At the top of a thin post beside a water phantom, two detector leads plug into a twin coupler. Design the holder that joins coupler and post.

The post is an upright round rod, 8 mm in diameter, with a plain end. The coupler's body is 20.9 mm wide, 33 high and 14 deep, with 5.5 mm corners. Its sockets stick out 13 mm at front and back, and both faces must stay free for plugs of 15 mm. Physicists take the coupler out by hand, without a tool. The holder itself stays on the post.

Coupler and plugs weigh under 0.1 kg, and the leads tug lightly. The place is above water but gets splashed, and the field is 0.35 T. We build 40 a year.

A closed frame leaves both faces of the coupler free. Its window is 21 mm wide, so the body slides in from behind with 0.1 mm of play. At 36 mm it is 3 mm taller than the body. The window's corners match the body's 5.5 mm radius.

A hand knob in an M4 thread through the right side clamps the coupler, so no tool is needed. The sides are 6 mm thick to give that thread its length.

Below the window the post enters a blind hole, 8.1 mm wide and 18 deep, and an M3 set screw from behind locks it. The front also has two M2.5 threads below the window.

The whole is 33 x 67 x 14 mm, as deep as the coupler's body. It is milled from aluminium 6061-T6 plate, its outline and window in one clamping.

The part in CadQuery (millimetres):

```python
"""Coupler loop."""

import cadquery as cq

PITCH = {2: 0.4, 2.5: 0.45, 3: 0.5, 4: 0.7, 5: 0.8, 6: 1, 6.35: 1.27, 8: 1, 16: 1}
LEAD_IN = 0.4
POST_D = 8
POST_Z = (127, 338)
LOOP, LOOP_Z, LOOP_WINDOW, LOOP_WINDOW_Z, LOOP_LOCK, LOOP_SCREWS = (33, 14, 67), 320, (21, 36), 24, 10, [(-7.5, 13), (7.5, 13)]
KNOB_Z = 32


def tapped(body, plane, points, size, screw_depth):
    """A blind thread, with room for the tap under the screw's tip."""
    run_out = 1.6 * PITCH[size]
    return (
        body.copyWorkplane(plane)
        .pushPoints(points)
        .circle(size / 2)
        .cutBlind(-(screw_depth + run_out))
        .copyWorkplane(plane)
        .pushPoints(points)
        .circle((size - PITCH[size]) / 2)
        .cutBlind(-(screw_depth + 2 * run_out))
    )


window = (
    cq.Workplane("XY", origin=(0, 0, LOOP_WINDOW_Z))
    .box(LOOP_WINDOW[0], LOOP[1], LOOP_WINDOW[1], centered=(True, True, False))
    .edges("|Y")
    .fillet(5.5)
)

loop = (
    cq.Workplane("XY")
    .box(*LOOP, centered=(True, True, False))
    .edges("|Y")
    .fillet(10)
    .cut(window)
    .copyWorkplane(cq.Workplane("XY"))
    .circle((POST_D + 0.1) / 2)
    .cutBlind(POST_Z[1] - LOOP_Z)
    .faces("<Z")
    .edges("%CIRCLE")
    .chamfer(LEAD_IN)
    .copyWorkplane(cq.Workplane("XZ", origin=(0, LOOP[1] / 2, LOOP_LOCK)))
    .circle(3 / 2)
    .cutBlind(LOOP[1] / 2)
    .copyWorkplane(cq.Workplane("YZ", origin=(LOOP[0] / 2, 0, KNOB_Z)))
    .circle(4 / 2)
    .cutBlind(-LOOP[0] / 2)
)
loop = tapped(loop, cq.Workplane("XZ", origin=(0, -LOOP[1] / 2, 0)), LOOP_SCREWS, 2.5, 6)

result = loop
```
